- The axle carries and drives one wheel, overhung from a chain case on a patrol robot.
- All positions run outboard from the inner bearing's inboard face, z = 0.
- Inner bearing 6004 (bore 20 mm): z 0 to 12. Loose spacer: 12 to 18.
- Chain sprocket, hexagon bore 22 mm across flats: 18 to 49.
- Outer bearing 6005 (bore 25 mm, inner ring 32 mm across): 74 to 86. It locates the axle endways.
- Seal sleeve, bore 25 mm: 86 to 97.
- Wheel hub, hexagon bore 22 mm: 97 to 121; the wheel's middle is at 116.
- Washer, 6 mm thick, then an M16 castle nut, 19 mm high, with a 4 mm locking pin. They clamp everything back to the outer bearing with 50 kN.
- Loads: 160 N m peak torque; 4 kN radial shock; 770 N sideways at a radius of 250 mm.
- Oil inside the case, weather outside.
- 200 a year.

In bending, the weakest place is the inner end of the hub's hexagon, 19 mm from the wheel's middle. Shock and skidding together give 4 kN × 19 mm + 770 N × 250 mm = 269 N m there, on at least 1,030 mm³: 261 MPa. The clamping force pulls on the same section: 50 kN on 415 mm² adds 120 MPa, which makes 381 MPa. The peak torque adds 78 MPa of shear, so the equivalent stress is √(381² + 3 × 78²) = 404 MPa. That is the hardest-worked section; in the M16 thread, 50 kN on 157 mm² is 318 MPa. That calls for 42CrMo4.

I turn it from bar, 147 mm long, stepped so that everything slides on from its own end: 20 mm for the inner bearing, 25 mm for the sprocket, a 28 mm body, then 25 mm again. A 32 mm collar at z = 70 to 74 backs the outer bearing's ring and takes the clamping force.

Two hexagons of 21.9 mm are milled on the 25 mm seats, leaving 0.1 mm of play. They carry torque without keyways.

A 12 mm hole, 60 mm deep, lightens the inner end. It stops before the outer bearing, where the bending moment is greatest.

The model, in CadQuery:

```python
"""Short axle."""

import math
import cadquery as cq

SLIP = 0.04  # comes off a shaft or spigot that is pushed in by hand
LEAD = 0.5  # lead-in chamfer
CASTLE_H, CASTLE_SLOT, CASTLE_PIN = 19, (4.5, 6), (4, 22)  # DIN 935, M16
AXLE_WASHER = (17, 40, 6)  # DIN 7349, M16
INNER_Y = 370
SPROCKET_L = 31
ARM_Y = 251
ARM_BEARING_Z = 3
SPROCKET_Y = ARM_Y + 21
AXLE_D, AXLE_END_D, AXLE_BODY_D, AXLE_COLLAR, AXLE_FLATS = 25, 20, 28, (32, 4), 22  # hub and sprocket sit on hexagons
HEXAGON_PLAY = 0.1  # comes off the axle's flats
AXLE_HOLLOW = (12, 60)  # drilled out at its inner end, where it bends less
OUTER_BEARING = (25, 47, 12)
HUB_BACK = 19
HUB_FRONT = 5
SLEEVE_L = 11
BEARING_BACK = HUB_BACK + SLEEVE_L + OUTER_BEARING[2]  # wheel's middle to the axle's shoulder


def chamfered(points):
    """The outline with a chamfer at each point that has a third number."""
    out = []
    for k, (r, z, *size) in enumerate(points):
        if not size:
            out.append((r, z))
            continue
        for a, b, *_ in (points[k - 1], points[(k + 1) % len(points)]):
            run = math.hypot(a - r, b - z)
            out.append((r + (a - r) * size[0] / run, z + (b - z) * size[0] / run))
    return out


def turned(profile):
    """A turned piece, revolved from its half section: (radius, z, chamfer)."""
    return cq.Workplane("XZ").polyline(chamfered(profile)).close().revolve(360, (0, 0), (0, 1))


def drilled(d, depth):
    """Cutters go down from z = 0."""
    return turned([(0, 0), (d / 2, 0), (d / 2, -depth), (0, -depth - d / 2 * math.tan(math.radians(31)))])


AXLE_Y = ARM_Y + ARM_BEARING_Z  # the axles' inner ends
AXLE_THREAD_L = AXLE_WASHER[2] + CASTLE_H + 2


def axle_hexagons(wheel_y):
    """From where to where the sprocket's and the hub's hexagon lie along the axle."""
    return (SPROCKET_Y - AXLE_Y, SPROCKET_Y + SPROCKET_L - AXLE_Y), (wheel_y - HUB_BACK - AXLE_Y, wheel_y + HUB_FRONT - AXLE_Y)


def axle_flats(start, end):
    """What is milled off the seat to leave a hexagon."""
    return (
        cq.Workplane("XY", origin=(0, 0, start))
        .circle(AXLE_D / 2 + 1)
        .polygon(6, (AXLE_FLATS - HEXAGON_PLAY) / math.cos(math.pi / 6))
        .extrude(end - start)
    )


def axle_profile(wheel_y):
    seat_r, body = (AXLE_D - SLIP / 2) / 2, (SPROCKET_Y + SPROCKET_L - AXLE_Y, wheel_y - BEARING_BACK - AXLE_Y)
    sprocket, nut = SPROCKET_Y - AXLE_Y + 0.5, wheel_y + HUB_FRONT - 1 - AXLE_Y
    end = nut + AXLE_THREAD_L
    return [(0, 0), (AXLE_END_D / 2, 0, 1), (AXLE_END_D / 2, sprocket), (seat_r, sprocket, LEAD), (seat_r, body[0]), (AXLE_BODY_D / 2, body[0], 0.3),
            (AXLE_BODY_D / 2, body[1] - 2 * AXLE_COLLAR[1]), (AXLE_COLLAR[0] / 2, body[1] - AXLE_COLLAR[1]), (AXLE_COLLAR[0] / 2, body[1], 0.3),
            (seat_r, body[1]), (seat_r, nut, LEAD), (8, nut), (8, end, 1.5), (0, end)]  # M16; its run-out lies under the washer


def axle_pin_z(wheel_y):
    """Where the pin that locks the castle nut enters the axle."""
    return wheel_y + HUB_FRONT + AXLE_WASHER[2] + CASTLE_H - CASTLE_SLOT[1] / 2 - AXLE_Y


wheel_y = INNER_Y

profile = axle_profile(wheel_y)
shaft = turned(profile)
for start, end in axle_hexagons(wheel_y):
    shaft = shaft.cut(axle_flats(start, end))

pin_hole = cq.Workplane("YZ", origin=(0, 0, axle_pin_z(wheel_y))).circle(CASTLE_PIN[0] / 2).extrude(10, both=True)
shaft = (
    shaft.cut(drilled(8, 10).translate((0, 0, profile[-1][1])))
    .cut(pin_hole)
    .cut(drilled(*AXLE_HOLLOW).rotate((0, 0, 0), (1, 0, 0), 180))
)

result = shaft
```
